An actuator raises a scraper blade by pulling on a pair of these ribs at the blade's back. Datum: the blade's pivot axis, with the blade on the floor.
- The blade's back is a cylinder of 293 radius. Its axis is 610 ahead and 91.5 below.
- A 30 mm square tube runs across that back, centred 323 ahead and 202 below, with one side flat against the skin.
- The actuator's eye is 20 wide and sits between the two ribs on a 10 mm pin, 308 ahead and 21 above.
- The actuator may lift the blade but must never press it down. The actuator's stroke is 25 and something under the blade may hold it up, so the pin needs 25 of free travel from that point, forward and 10° downward.
- Pull: 3,000 N rated and 4,000 at stall, shared by two ribs.
- Wet manure, hosed down.

The free travel calls for a slot and not a hole: the pin pulls on the slot's rear end and slides away from it when the actuator extends. The slot is 10.3 wide with 26 between its end centres.

That is the actuator's whole stroke and 1 to spare. With only 15, the extending actuator would reach the slot's front end and press down whenever a foot or a kerb holds the blade more than about 40 off the floor.

The skin leaves no room for this travel ahead of the brief's point: 25 forward of it the pin would touch the skin's back, and the eye round the pin would strike the skin before that. So the slot's rear end lies 11 further back and 2 higher, at 297 ahead and 23 above, and the rib's edge behind it moves along. The designer of the frame's actuator cheeks is asked to move the actuator's rear pin by as much, 11 back and 2 up; otherwise 11 of the lifting stroke would be lost. This takes the eye from the place that the brief gives it, so the lead engineer must agree before ribs and cheeks are cut.

At stall each rib takes 2,000 N. In 6 mm plate the pin bears with 2,000 / (10 × 6) = 33 MPa, and 10.9 mm of steel stands behind the slot's end. S235 is ample.

The pin lies only about 40 behind the skin, so the pull goes almost straight into the weld. To spread it, the rib follows the skin's curve from below the tube to well above the pin. A 30.4 wide notch fits over the tube, so the rib is welded to both and the lift also reaches the blade's stiffest member.

Laser cutting gives curve, notch and slot in one flat blank, with nothing to machine.

The part in FreeCAD (millimetres):

```python
"""Lift rib. It runs up the skin's back from the tube and carries the rod's pin in a slot: the actuator lifts the blade, but can't press it down."""

import math
import FreeCAD as App
import Part
from FreeCAD import Vector

SHEET = 3
LUG_T = 6
PIVOT = (-270, 274)
BLADE_H = 365
BLADE_R = 290
BLADE_AHEAD = 385
BLADE_ARC = math.degrees(math.acos(math.sqrt(1 - (BLADE_H / 2 / BLADE_R) ** 2)))  # half of it
BLADE_CENTRE = (-BLADE_AHEAD - BLADE_R * math.cos(math.radians(BLADE_ARC)), BLADE_H / 2 - PIVOT[1])
BACK_R = BLADE_R + SHEET
TUBE = 30
TUBE_ANGLE = -21
ROD_EYE, FLOAT, FLOAT_WAY = (-297, 23), 26, 190  # the rod's pin at the rear end of its slot, the slot's travel (the actuator's stroke and 1 to spare) and direction
EYE_D = 10

X = Vector(1, 0, 0)


def polar(centre, radius, angle):
    return centre[0] + radius * math.cos(math.radians(angle)), centre[1] + radius * math.sin(math.radians(angle))


def outline(points):
    """A polygonal plate, centred on the YZ plane; a third number rounds its corner."""
    corners = [Vector(-LUG_T / 2, p[0], p[1]) for p in points]
    plate = Part.Face(Part.makePolygon(corners + corners[:1])).extrude(X * LUG_T)
    for y, z, radius in (p for p in points if len(p) == 3):
        corner = [e for e in plate.Edges if (e.CenterOfMass - Vector(0, y, z)).Length < 0.01]
        plate = plate.makeFillet(radius, corner)
    return plate


def on_blade(radius, angle):
    return polar(BLADE_CENTRE, radius, angle)


def behind_skin(plate):
    """A rib's plate, less what lies ahead of the skin's back, and notched over the tube."""
    skin = Part.makeCylinder(BACK_R, LUG_T, Vector(-LUG_T / 2, *BLADE_CENTRE), X)
    width, height = TUBE + 4, TUBE + 0.4
    notch = Part.makeBox(LUG_T, width, height, Vector(-LUG_T / 2, -width / 2, -height / 2))
    notch.rotate(Vector(0, 0, 0), X, TUBE_ANGLE)
    notch.translate(Vector(0, *on_blade(BACK_R + TUBE / 2 - 2, TUBE_ANGLE)))
    return plate.cut(skin).cut(notch)


def pin_slot(length, width):
    """A slot through the rib, from the origin along Y; the length is between its ends' centres."""
    x, r = -LUG_T / 2, width / 2
    wire = Part.Wire([
        Part.LineSegment(Vector(x, 0, -r), Vector(x, length, -r)).toShape(),
        Part.Arc(Vector(x, length, -r), Vector(x, length + r, 0), Vector(x, length, r)).toShape(),
        Part.LineSegment(Vector(x, length, r), Vector(x, 0, r)).toShape(),
        Part.Arc(Vector(x, 0, r), Vector(x, -r, 0), Vector(x, 0, -r)).toShape(),
    ])
    return Part.Face(wire).extrude(X * LUG_T)


part = behind_skin(outline([on_blade(BACK_R - 60, TUBE_ANGLE - 9), on_blade(BACK_R + 10, TUBE_ANGLE - 9),
                            (*on_blade(BACK_R + TUBE + 12, TUBE_ANGLE - 5), 6),
                            (*on_blade(BACK_R + 55, 0), 100), (ROD_EYE[0] + 14, ROD_EYE[1] + 14, 16),
                            on_blade(BACK_R + 8, 33), on_blade(BACK_R - 60, 33)]))
slot = pin_slot(FLOAT, EYE_D + 0.3)
slot.rotate(Vector(0, 0, 0), X, FLOAT_WAY)
slot.translate(Vector(0, *ROD_EYE))

result = part.cut(slot)
Part.show(result)
```
